This pin joins a drill rig's boom to its pedestal. It passes through two pedestal cheeks, each 40 mm thick and bored 80 mm, whose outer faces are 462 mm apart. Between them the boom turns on two bronze bushes, 40.8 mm long, with their middles 60.6 and 401.4 mm from the first cheek's outer face; each has a grease groove at its middle. The lift cylinder can load the pin with 534 kN, half at each end. Friction then tries to turn it with 2.6 kNm, but it must stay still in the cheeks. A fixed stop on the first cheek has its face 41.5 mm from the pin's axis and stands 15 mm high. It lies behind the pin, and the boom pushes the pin forward, away from it. Grease goes in every shift. Twenty a year.

Each end carries 267 kN between a bush and a cheek whose middles are 40.6 mm apart. That makes 10.8 kNm, or 216 MPa in an 80 mm shank. I turn it from 42CrMo4, induction-harden it for the bushes and grind it to f7.

A head 120 mm across and 16 mm thick has a flat milled 41 mm from the axis, so it meets the stop after 0.5 mm. The circlip beyond the far cheek then only keeps the pin in.

Each bush has its own grease way, drilled from the nearer end. Two 9 mm holes under 80 mm deep are easier than one of 400 mm. A 5 mm cross hole meets each groove. The head's nipple sits in a pocket, out of harm's way. Both cross holes open on the flat's side, so one set-up makes them.

CAD program (build123d, mm):

```python
"""Pin 80x462."""

import functools
import math
from build123d import *

FORK_T = 40
PROUD = 0.8
FINE_PITCH = {10: 1, 18: 1, 26: 1.5}
PIN_HEAD = 16
NIPPLE_D = 10
NIPPLE_TAP = 10
NIPPLE_POCKET = (22, 11)
GREASE_WAY = NIPPLE_D - FINE_PITCH[NIPPLE_D]
GREASE_HOLE = 5
NIPPLE_SEAT, PIN_TIP = PIN_HEAD - NIPPLE_POCKET[1], 11  # above a pin's grip, and past it
CIRCLIP = {25: (23.9, 1.2, 3, 4.4, 2, 4, 4.2), 50: (47, 2, 5.1, 6.9, 2.5, 5, 6.3), 80: (76.5, 2.5, 7.4, 8.6, 3, 6, 9.3)}
UP = (0, 0, 1)
DOWN = (0, 0, -1)
RIGHT = (1, 0, 0)
FORE = (0, 1, 0)
CUT = Mode.SUBTRACT
BASED = (Align.CENTER, Align.CENTER, Align.MIN)


def at(origin, axis=UP, across=None):
    """A place whose z runs along axis and whose x runs across."""
    return Plane(origin, across or (FORE if abs(Vector(axis).normalized().X) > 0.99 else RIGHT), axis).location


def deck(z):
    """A level plate drawn in x and y, from z upward."""
    return Pos(0, 0, z)


def rect(x0, x1, y0, y1, r=0):
    return [(x0, y0, r), (x1, y0, r), (x1, y1, r), (x0, y1, r)]


def turn_at(a, b, c):
    """The signed angle by which the way a-b-c turns at b."""
    return (math.atan2(c[1] - b[1], c[0] - b[0]) - math.atan2(b[1] - a[1], b[0] - a[0]) + math.pi) % (2 * math.pi) - math.pi


def rounded_way(corners, closed):
    """Lines and arcs through corners [(vector, radius)]."""
    arcs = []
    for k, (p, r) in enumerate(corners):
        if not r:
            arcs.append((p, p, p))
            continue
        back, ahead = (corners[k - 1][0] - p).normalized(), (corners[(k + 1) % len(corners)][0] - p).normalized()
        half = math.radians(back.get_angle(ahead)) / 2
        arcs.append((p + back * (r / math.tan(half)), p + (back + ahead).normalized() * (r / math.sin(half) - r), p + ahead * (r / math.tan(half))))
    with BuildLine() as line:
        for k, (start, middle, end) in enumerate(arcs):
            if (k or closed) and (start - arcs[k - 1][2]).length > 1e-4:
                Line(arcs[k - 1][2], start)
            if corners[k][1]:
                ThreePointArc(start, middle, end)
    return line.wire()


def face_of(outline):
    clockwise = sum(turn_at(outline[k - 2], outline[k - 1], p) for k, p in enumerate(outline)) < 0
    return Face(rounded_way([(Vector(p[0], p[1]), p[2] if len(p) > 2 else 0) for p in outline[:: -1 if clockwise else 1]], True))


def block(x0, x1, y0, y1, z0, z1, r=0, mode=Mode.ADD):
    extrude(deck(z0) * face_of(rect(x0, x1, y0, y1, r)), z1 - z0, UP, mode=mode)


def drum(start, axis, d, length, mode=Mode.ADD):
    with Locations(at(start, axis)):
        Cylinder(d / 2, length, align=BASED, mode=mode)


def turned(profile):
    """A round piece about z from its half section [(radius, z)]."""
    with BuildPart() as part:
        with BuildSketch(Plane.XZ):
            add(face_of(profile))
        revolve(axis=Axis.Z)
    return part.part


def relief(r):
    """The groove under a head, where tool and wheel run out."""
    return [(r, -3), (r - 0.5, -3), (r - 0.5, 0)]


@functools.cache
def pivot_pin(d, grip, locked=False):
    """Headed pin, ground to f7, with a DIN 471 groove 0.4 past its grip; the head bears on z = 0."""
    groove, t = CIRCLIP[d][:2]
    r, head, high = (d - 0.06) / 2, d / 2 + (10 if d > 25 else 5), 12 if d > 25 else 6
    if locked:
        head, high = 0.75 * d, PIN_HEAD
    start, end, tip = -grip - 0.4, -grip - 0.55 - t, -grip - (PIN_TIP if d > 25 else 7)
    shank = [(r - 1, tip), (r, tip + 1), (r, end), (groove / 2, end), (groove / 2, start), (r, start), *relief(r)]
    return turned([(0, tip), *shank, (head, 0), (head, high - 1), (head - 1, high), (0, high)])


def pin_flat(d):
    return d / 2 + 1


def greased_pin(d, grip, *bushes, outlet=RIGHT):
    """bushes: their middles, from the head. The first is greased from a pocket in the head, a second from the tip; the head's flat looks toward +x.

    The outlets lie on the flat's side, which the boom's weight keeps in compression, or across the load where it reverses."""
    with BuildPart() as pin:
        add(pivot_pin(d, grip, locked=True))
        block(pin_flat(d), d, -d, d, 0, PIN_HEAD, mode=CUT)
        drum((0, 0, PIN_HEAD), DOWN, *NIPPLE_POCKET, CUT)
        for middle, end, inward in zip(bushes, (NIPPLE_SEAT, -grip - PIN_TIP), (DOWN, UP)):
            drum((0, 0, end), inward, NIPPLE_D, NIPPLE_TAP, CUT)
            drum((0, 0, end), inward, GREASE_WAY, abs(end + middle) + GREASE_HOLE, CUT)
            drum((0, 0, -middle), outlet, GREASE_HOLE, d, CUT)
    return pin.part


BOOM_W = 300
CHEEK_X = BOOM_W / 2 + FORK_T + 1  # inner face of the pedestal's cheeks
HANDS = (1, -1)
BOOM_BUSH_X = (BOOM_W + FORK_T + PROUD) / 2

result = greased_pin(80, 462, *[CHEEK_X + FORK_T - hand * BOOM_BUSH_X for hand in HANDS])
```
